- Floor of a hospital delivery robot; 2,000 a year. Datum: x forward from the drive axle, y from the middle, mm.
- Below: castors, M6 on 48 x 48, at (-176, ±168) and (183, ±158), trail 20; battery box, M5 at (-200, ±91), (-40, ±91); arm brackets, M6 at x 101 and 119, y ±105 and ±171; main switch's bracket, M4 at (126, -221), (136, -221).
- Above: 20 mm square posts at (-184, ±162), (146, ±162), each on an M6 screw from below; damper brackets, M6 at (88, ±105), (132, ±105); board carrier, M4 at (122, ±70), (-214, ±108). Small sensors and supplies also screw on.
- Wheels 165 x 46 at (0, ±180) pass through. Their 26 mm arms, at y ±138 and reaching x 123, are lowered in from above. Motor leads rise at (0, ±93). The arms' tails come down on 20 mm rubber buffers, glued on the plate at (-50, ±138).
- Skirts, 3.5 mm screws from above: (-100, ±225), (-230, ±126), (206, ±206), (234, ±50).
- Round it: covers in a crowned square 516 x 500, whose inner faces lie 9.4 mm inside that at the plate's height. Straps 36 x 4 mm pass down to the skirts at (30, ±233). At the rear edge the charging bars' screws, at y 0 and ±16, and the battery's lead, at (-237, 9), need room.
- Other leads pass in bushings for 9 mm holes: (108, -221), (-112, 212), (-83, 220), (212, -12).
- Up to 355 N on one castor. Indoors, occasional damp.

Nearly everything here is a hole at a given place in one plane, so this is a flat laser-cut plate with no bends. I make it 6 mm S235. That gives the M6 screws a thread one diameter deep in the plate itself, with no nuts to hold under the robot.

The worst bending is between a front castor and its post. With the castor trailing forward the lever is 57 mm: 355 N x 57 mm = 20 N m. Over a strip about 100 mm wide (600 mm³) that is 34 MPa.

The wheel windows are 180 x 56 mm, 5 mm clear of each tyre face. They run into 34 mm slots for the arms, which reach forward to x 126 so that the pivot end can be lowered through. Smaller windows let the motor leads up. The post holes are countersunk from below to keep the screw heads flush. Skirt screws pass through 4.5 mm clearance holes. Powder coat protects the plate from damp.

The model, in CadQuery:

```python
"""Base plate."""

import math
import cadquery as cq

BASE = (258, 250)
END_R, SIDE_R, CORNER_R = 1100, 1600, 84
REAR, FRONT = -1, 1
SIDE_SCREW_X = 30
JACK_X = -112
JACK_WAY_Y = 212
RELEASE_WAY = (-83, 220)
SKIRT_LUGS = {REAR: [(-100, 225), (-230, 126)], FRONT: [(206, 206), (234, 50)]}
PLATE_T, PLATE_INSET = 6, 12
POSTS = [(x, sy * 162) for x in (-184, 146) for sy in (-1, 1)]
STRAP_Y = 235
STRAP_WIDE = 36
DEPTH_AT = (210, 92)
DEPTH_TURN = 27
DEPTH_SCREWS = [(-26, -18), (-26, 18)]
WHEEL_D = 165
WHEEL_WIDE = 46
WHEEL_Y = 180
ARM_Y = 138
PIVOT = (110, 50)
SLEEVE_LONG = 28
INNER, OUTER = -1, 1
CHEEK_SCREWS = [(-9, 19), (9, 19)]
MOUNT_FEET = [(-22, 19), (22, 19)]
CASTORS = [(x, sy * y) for x, y in ((-176, 168), (183, 158)) for sy in (-1, 1)]
CASTOR_HOLES = 48
BOX_SCREWS = [(x, sy * 91) for x in (-200, -40) for sy in (-1, 1)]
THUMB_SCREWS = [(-214, -108), (-214, 108)]
KEEPERS = [(122, -70), (122, 70)]
RESISTOR_AT = (-100, -118)
RESISTOR_HOLES = [(-20, -11), (20, 11)]
CONVERTER_X = 160
CONVERTER_SCREW_Y = 49
SHELF_SCREWS = [(x, sy * 39) for x in (194, 220) for sy in (-1, 1)]
SWITCH_AT = (108, -221)
SWITCH_SCREW_X = (126, 136)
BUSHING_D = 9
BUMPER_WAY_X = 212
HOLDER_AT = (-55, 93)
CLEAR = {2.9: 3.4, 3: 3.4, 3.5: 4, 4: 4.5, 5: 5.5, 6: 6.6, 8: 9}


def both(points):
    """The points and their mirror images across y = 0."""
    return [(x, sy * y) for x, y in points for sy in (-1, 1)]


def four(points):
    return both([(sx * x, y) for x, y in points for sx in (-1, 1)])


def corner_centre(size):
    x, y = size[0] - CORNER_R, size[1] - CORNER_R
    for _ in range(30):
        x = size[0] - END_R + math.sqrt((END_R - CORNER_R) ** 2 - y * y)
        y = size[1] - SIDE_R + math.sqrt((SIDE_R - CORNER_R) ** 2 - x * x)
    return x, y


def plan(inset, size=BASE):
    """The crowned square, eight tangent arcs."""
    c = cq.Vector(*corner_centre(size))
    e = (c - cq.Vector(size[0] - END_R, 0)).normalized()
    s = (c - cq.Vector(0, size[1] - SIDE_R)).normalized()
    a, m, b = (c + way * (CORNER_R - inset) for way in (e, (e + s).normalized(), s))
    quarter = [(size[0] - inset, 0), (a.x, a.y), (m.x, m.y), (b.x, b.y)]
    half = quarter + [(0, size[1] - inset)] + [(-x, y) for x, y in quarter[:0:-1]]
    ring = half + [(-x, -y) for x, y in half]
    outline = cq.Workplane("XY").moveTo(*ring[-1])
    for k in range(0, 16, 2):
        outline = outline.threePointArc(ring[k], ring[k + 1])
    return outline.close()


BUMPER_LEAD = (-12, 44)


def depth_places():
    """On the base plate under each depth camera, turned outward."""
    return [cq.Location((DEPTH_AT[0], sy * DEPTH_AT[1], 0), (0, 0, sy * DEPTH_TURN)) for sy in (-1, 1)]


def cheek_places(out):
    """At the inner or the outer end of each pivot sleeve; a foot points along its own y."""
    return [
        cq.Location((PIVOT[0], sy * (ARM_Y + out * SLEEVE_LONG / 2), 0), (0, 0, 0 if sy * out > 0 else 180))
        for sy in (-1, 1)
    ]


def spots_of(places, spots):
    return [(place * cq.Location((x, y, 0))).toTuple()[0][:2] for place in places for x, y in spots]


def window(spots, length, width, radius):
    """Round-cornered openings through the plate."""
    return cq.Workplane("XY").pushPoints(spots).rect(length, width).extrude(PLATE_T).edges("|Z").fillet(radius)


CASTOR_SCREWS = [(x + dx, y + dy) for x, y in CASTORS for dx, dy in four([(CASTOR_HOLES / 2, CASTOR_HOLES / 2)])]
SWITCH_SCREWS = [(x, SWITCH_AT[1]) for x in SWITCH_SCREW_X]
CHEEK_FEET = spots_of(cheek_places(INNER) + cheek_places(OUTER), CHEEK_SCREWS)
DAMPER_FEET = spots_of(cheek_places(INNER), MOUNT_FEET)
DEPTH_FEET = spots_of(depth_places(), DEPTH_SCREWS)
RESISTOR_SCREWS = [(RESISTOR_AT[0] + x, RESISTOR_AT[1] + y) for x, y in RESISTOR_HOLES]
PLATE_WAYS = [SWITCH_AT, (JACK_X, JACK_WAY_Y), RELEASE_WAY, (BUMPER_WAY_X, BUMPER_LEAD[0])]
LUG_SCREWS = both(SKIRT_LUGS[REAR]) + both(SKIRT_LUGS[FRONT])
POST_SINK = 13.5

plate = (
    plan(PLATE_INSET)
    .extrude(PLATE_T)
    .cut(window([(69, 0)], 90, 120, 10))
    .cut(window(both([(0, WHEEL_Y)]), WHEEL_D + 15, WHEEL_WIDE + 10, 4))
    .cut(window(both([(44, ARM_Y)]), 164, 34, 4))
    .cut(window(both([(-4, 109)]), 28, 50, 6))
    .cut(window(both([(SIDE_SCREW_X, STRAP_Y + 4)]), STRAP_WIDE + 8, 20, 3))
    .cut(window([(-246, 0)], 40, 56, 3))  # for the bars' screws and the battery's lead
)

for spots, d in [
    (PLATE_WAYS, BUSHING_D),
    (CASTOR_SCREWS + CHEEK_FEET + DAMPER_FEET, 6),
    (BOX_SCREWS, 5),
    (
        SHELF_SCREWS + DEPTH_FEET + SWITCH_SCREWS + THUMB_SCREWS + KEEPERS
        + both([(CONVERTER_X, CONVERTER_SCREW_Y), HOLDER_AT]),
        4,
    ),
    (LUG_SCREWS, CLEAR[4]),
    (RESISTOR_SCREWS, 3),
]:
    plate = plate.faces(">Z").workplane(origin=(0, 0, 0)).pushPoints(spots).hole(d)

# the posts' screws are sunk from below
plate = plate.faces("<Z").workplane(origin=(0, 0, 0)).pushPoints(POSTS).cskHole(CLEAR[6], POST_SINK, 90)

result = plate
```
